The operator steers a lifting arm by a loop handle of 25 mm tube. Two uprights hold the loop under two horizontal arms of 40 mm square tube; this is one of them, and it should serve left and right.

Measured down from the arm's underside, the loop's upper bar has its axis at 522 and crosses the upright at a right angle. The lower bar is at 757. Someone may shove the lower bar with 500 N, shared by both uprights. A corrugated conduit of 18.5 mm runs down the outer side, held by two small clips with M3 screws. The joints at both ends are permanent. 240 a year.

I use the same 40 mm square section as the arm above, so the upper joint is a square cut with a weld all round. A shove of 250 N per side at 757 bends the top by 189 N m. With a 3 mm wall the section modulus is about 4,660 mm³, which gives 41 MPa, so S235 is plenty.

The lower end has to meet a round bar. A saddle of 25 mm diameter, 8 deep, is milled across it. The two side walls then sit on the loop, and the front and rear walls reach down past its top, so the saddle sets the loop's height and its place fore and aft. The bar can still turn and slide in it: a fixture must hold the loop's tilt, 33 deg from upright, and its place sideways for welding. That makes the piece 517.5 long.

Two M3 threads, 90 and 380 from the top, hold the conduit's clips. They are tapped in the same set-up as the saddle. Turned half round, the piece fits the other side.

The part in OpenSCAD (millimetres):

```openscad
/*
Hanger, from its lower end at z = 0 up to the arm's underside at z = HANGER_L; +X is the outer side.

HANGER_Z and LOOP_Z are the depths of the arm's axis and of the loop's upper bar, both under one level higher up on the machine.
*/

$fn = 96;

HANGER_CLIPS = [90, 380];
HANGER_Z = 370;
HANGER_W = 40;
HANGER_WALL = 3;
COPE = 8;
LOOP_Z = 912;
LOOP_D = 25;
eps = 1;

module rounded_square(width, height, r) {
    offset(r = r)
        square([width - 2 * r, height - 2 * r], center = true);
}

// Cold-formed hollow section to EN 10219.
module box_section(width, height, wall) {
    difference() {
        rounded_square(width, height, 2 * wall);
        rounded_square(width - 2 * wall, height - 2 * wall, wall);
    }
}

HANGER_L = LOOP_Z - LOOP_D / 2 + COPE - HANGER_Z - HANGER_W / 2;

difference() {
    linear_extrude(height = HANGER_L)
        box_section(HANGER_W, HANGER_W, HANGER_WALL);

    // saddle for the loop
    translate([0, 0, COPE - LOOP_D / 2])
        rotate([0, 90, 0])
            cylinder(d = LOOP_D, h = HANGER_W + 2 * eps, center = true);

    for (z = HANGER_CLIPS)
        translate([HANGER_W / 2, 0, HANGER_L - z])
            rotate([0, 90, 0])
                cylinder(r = 3 / 2, h = 4 * HANGER_WALL, center = true);
}
```
